A cast connector box sits on top of a motor's frame, and the joint must keep out water jets and oil. Positions are from the box's centre.
- Box foot: 45 mm square with 3 mm corners. Its mouth is 37.6 mm square, with a pillar in each corner that reaches in to 12.5 mm from both centrelines.
- Frame: a painted flat, 44.2 mm wide, with rounded edges.
- Four metal posts, 5 to 5.3 mm across, cross the joint at (±15.9, ±15.9). They set the gap at 0.8 mm and must touch bare metal.
- A slot in the frame, 24 mm across by 8, is centred 16 mm to the rear. A rubber plug fills it flush, and leads come up through it.
- An earth terminal reaches 18 mm to one side, from 6 mm ahead of centre to 2 behind.
- Four M3 screws clamp the joint.
- Quantity: 5,000 a year.

The posts fix the gap, so the sheet's thickness sets the squeeze: 1 mm in 0.8 is 20%, enough for soft NBR and within reach of four M3 screws. NBR also stands oil. The outline is flat, so a steel-rule die cuts it.

The outside follows the foot, 45 mm square, and overhangs the frame's flat by 0.4 mm a side. The opening is a cross, 37.6 mm from end to end, which leaves a band 3.7 wide along each side and clears the earth terminal. At the rear the slot runs under the band, but 2.5 mm of solid frame still backs it.

The holes are 5.5 mm, so the rubber never gets under a post. If the opening followed the pillars exactly, only 0.65 mm of rubber would remain inside each hole, and it would tear in handling. It is brought in to 11.2 mm from the centrelines, which makes that strip 1.9.

The part in build123d (millimetres):

```python
"""Box gasket."""

from build123d import *

GASKET_T = 1
SPOT_D = 5.5
BOX_FOOT = 45
BOX_ROOM = 37.6
POWER_HOLES = 31.75


def figure(points, plane=Plane.XY):
    """A closed figure through the points, with its rounded corners."""
    with BuildSketch(plane) as sketch:
        with BuildLine():
            Polyline([p[:2] for p in points], close=True)
        make_face()
        for x, y, radius in (p for p in points if len(p) == 3):
            fillet(sketch.vertices().sort_by_distance((x, y, 0))[0], radius)
    face = sketch.sketch.face()
    return face if face.normal_at().dot(plane.z_dir) > 0 else -face


def corners(x, y):
    return [(x, y), (-x, y), (-x, -y), (x, -y)]


POWER_SCREWS = corners(POWER_HOLES / 2, POWER_HOLES / 2)


def box_room():
    """The box's mouth: a square with a pillar in each corner."""
    half, pillar = BOX_ROOM / 2, POWER_HOLES / 2 - 3.4
    quarter = [(half, pillar, 2), (pillar, pillar, 3), (pillar, half, 2)]
    return [(*tuple(Vector(x, y).rotate(Axis.Z, turn))[:2], r) for turn in (0, 90, 180, 270) for x, y, r in quarter]


with BuildPart() as part:
    with BuildSketch():
        RectangleRounded(BOX_FOOT, BOX_FOOT, 3)
        add(figure([(x * 0.9, y * 0.9, r) if max(abs(x), abs(y)) < BOX_ROOM / 2 - 1 else (*(v * 0.9 if abs(v) < BOX_ROOM / 2 - 1 else v for v in (x, y)), r) for x, y, r in box_room()]), mode=Mode.SUBTRACT)
        with Locations(POWER_SCREWS):
            Circle(SPOT_D / 2, mode=Mode.SUBTRACT)
    extrude(amount=GASKET_T)

result = part.part
```
